At each end of a sideboard, a rail under the cabinet's floor ties that floor to the end panel. Take the end panel's inner face, the middle of the cabinet's depth and the panel's foot as datum.

- It fits between a front and a rear post, 428 mm apart.
- The floor lies on it at height 41; it may not hang below the panel's foot.
- Long rails end 86 mm in from the panel, so it must stay within that.
- Three 8 mm dowels come out of the panel by 19 mm, at height 20.5, in the middle and 158 either side.
- Two 4 mm screws come down through the floor, 44 mm in, 135 either side of the middle, and enter 27 mm.
- It takes up to 200 N from the floor's end.
- Two a cabinet, 400 a year.

The rail needs screw hold from above and dowel hold from the side, so I make it of solid oak with the grain lengthwise; both fixings then enter across the grain. It is a plain bar, 428 long, 41 high and 60 wide.

The width follows from the screws. They stand 44 mm in, which leaves 16 mm of oak beyond them, and the rail still ends 26 mm short of the long rails. The dowel bores are 20 deep, well clear of the screws. The 2.8 mm pilots go 29 deep and stop 12 mm above the underside. Shared by three dowels, 200 N is 67 N each.

Planed stock is sawn to length and bored in a jig. The hole pattern is the same from either end, so one rail, turned round, serves left and right.

CAD program (CadQuery, mm):

```python
"""End rail. Heights count from the ground: the panel's foot is at z = 166."""

import cadquery as cq

WIDTH = 2280
DEPTH = 480
POST_T = 26
LOW_RAIL_Z = 166
OUTER_T = 22
BOTTOM_Z = 207
FRONT = POST_T
REAR = DEPTH - POST_T
INSIDE = WIDTH / 2 - OUTER_T
END_RAIL_W, END_RAIL_Z = 60, (LOW_RAIL_Z + BOTTOM_Z) / 2
CAP_X = 1074
CAP_YS = (105, 375)  # the floor's screws, from the cabinet's front
DOWEL_D = 8
EDGE_BORE = 20
DOWEL_YS = (82, 240, 398)
PILOT = {3: 2.1, 3.5: 2.5, 4: 2.8}

result = (
    cq.Workplane("XY", origin=(-END_RAIL_W, 0, LOW_RAIL_Z))
    .box(END_RAIL_W, REAR - FRONT, BOTTOM_Z - LOW_RAIL_Z, centered=(False, True, False))
    .copyWorkplane(cq.Workplane("YZ", origin=(0, 0, END_RAIL_Z)))
    .pushPoints([(y - DEPTH / 2, 0) for y in DOWEL_YS])
    .hole(DOWEL_D, EDGE_BORE)
    .copyWorkplane(cq.Workplane("XY", origin=(0, 0, BOTTOM_Z)))
    .pushPoints([(CAP_X - INSIDE, y - DEPTH / 2) for y in CAP_YS])
    .hole(PILOT[4], 29)
)
```
